We need a clamp that holds a micro servo against the wall of a robot arm's shoulder, and lets a repairer change the servo quickly. Each arm has two, so 200 a year.

Take the centre of the servo's case as origin and the outer face of its tabs as z = 0. The wall lies 2.5 mm behind that, under the tabs. The case, 22.8 × 12.2 mm, stands out towards you by 15.9 mm. The tabs are 32.3 mm long over all and have 2 mm holes that lie 27.5 to 28 mm apart, depending on the batch. Two M3 screws enter nuts in the wall, 10.5 mm either side of the case's long centre line. A flat lead, 3.3 × 1.1 mm, leaves the case at one short end, beyond the tabs.

The servo reacts up to 0.18 N m about its output and is often reversed. It must not rattle.

A plate that slips over the case and presses both tabs needs only the two screws. I print it in PLA on its outer face: 34 × 28 mm and 4 mm thick, with a window 0.4 mm larger than the case.

Round each screw a 6 mm boss reaches towards the wall. It is 2.4 mm high against tabs of 2.5 mm, so tightening nips the tabs by 0.1 mm and then stops on the wall. Without the bosses, a hard turn of the screwdriver would go on bending the plate.

Two pegs enter the tab holes and stop the servo from twisting in its window when it reverses. At 1.7 mm in diameter and 27.8 mm apart, they accept the whole spread of hole spacing. They are 2 mm high, so they don't touch the wall. A notch 5 mm wide at the lead's end, 1.2 mm beyond the window, lets the plate pass the lead.

The model, in build123d:

```python
"""Servo plate. Lies on the servo's tabs at z = 0, with its long side along x. z points to the wall, away from you."""

from build123d import *

LOW = (Align.CENTER, Align.CENTER, Align.MIN)
PLAY = 0.3  # bevel on the pegs' tips
LEAD_IN = 0.4
EDGE = 0.6  # broken edge of a print
M3_CLEAR = 3.4
WINDOW_FIT = 0.4
SERVO_L, SERVO_W = 22.8, 12.2
TAB_T = 2.5
TAB_PITCH = 27.8
PLATE_W, PLATE_H, PLATE_T, PLATE_R = 28, 34, 4, 5.5
PLATE_SCREW_X, PLATE_BOSS_D = 10.5, 6
PLATE_NIP = 0.1  # the bosses are this much lower than the tabs, which bends the plate to 10 MPa
TAB_PEG = (1.7, 2)  # diameter and height of the pegs that key a servo by its tabs' holes, which lie 27.5 to 28 apart
LEAD_NOTCH = (2.8, 5)


def servo_window(mouth, depth):
    """Cuts the window for a servo's case, centred on the plane mouth and long along its x, with its lead-in."""
    length, width = SERVO_L + WINDOW_FIT, SERVO_W + WINDOW_FIT
    with BuildSketch(mouth) as window:
        Rectangle(length, width)
    with BuildSketch(mouth) as lead_in:
        Rectangle(length + 2 * LEAD_IN, width + 2 * LEAD_IN)
    extrude(window.sketch, amount=-depth, mode=Mode.SUBTRACT)
    extrude(lead_in.sketch, amount=-LEAD_IN, taper=45, mode=Mode.SUBTRACT)


def rim(part, axis, *ends):
    """The outer edges of a part's first (0) or last (-1) faces along an axis."""
    levels = part.faces().filter_by(axis).group_by(axis)
    return [edge for end in ends for face in levels[end] for edge in face.outer_wire().edges()]


with BuildPart() as plate:
    with BuildSketch():
        RectangleRounded(PLATE_H, PLATE_W, PLATE_R)
    extrude(amount=-PLATE_T)
    chamfer(rim(plate, Axis.Z, 0), EDGE)
    with GridLocations(0, 2 * PLATE_SCREW_X, 1, 2):
        Cylinder(PLATE_BOSS_D / 2, TAB_T - PLATE_NIP, align=LOW)
    fillet([e for e in plate.edges().filter_by(GeomType.CIRCLE) if abs(e.radius - PLATE_BOSS_D / 2) < 0.01 and abs(e.arc_center.Z) < 0.01], LEAD_IN)
    with GridLocations(0, 2 * PLATE_SCREW_X, 1, 2):
        Hole(M3_CLEAR / 2)
    with GridLocations(TAB_PITCH, 0, 2, 1):
        Cylinder(TAB_PEG[0] / 2, TAB_PEG[1], align=LOW)
    chamfer([e for e in plate.edges().filter_by(GeomType.CIRCLE) if abs(e.arc_center.Z - TAB_PEG[1]) < 0.01], PLAY)
    servo_window(Plane.XY, PLATE_T)
    with Locations((SERVO_L / 2, 0, -PLATE_T)):
        Box(*LEAD_NOTCH, PLATE_T, align=LOW, mode=Mode.SUBTRACT)  # passes the lead

result = plate.part
```
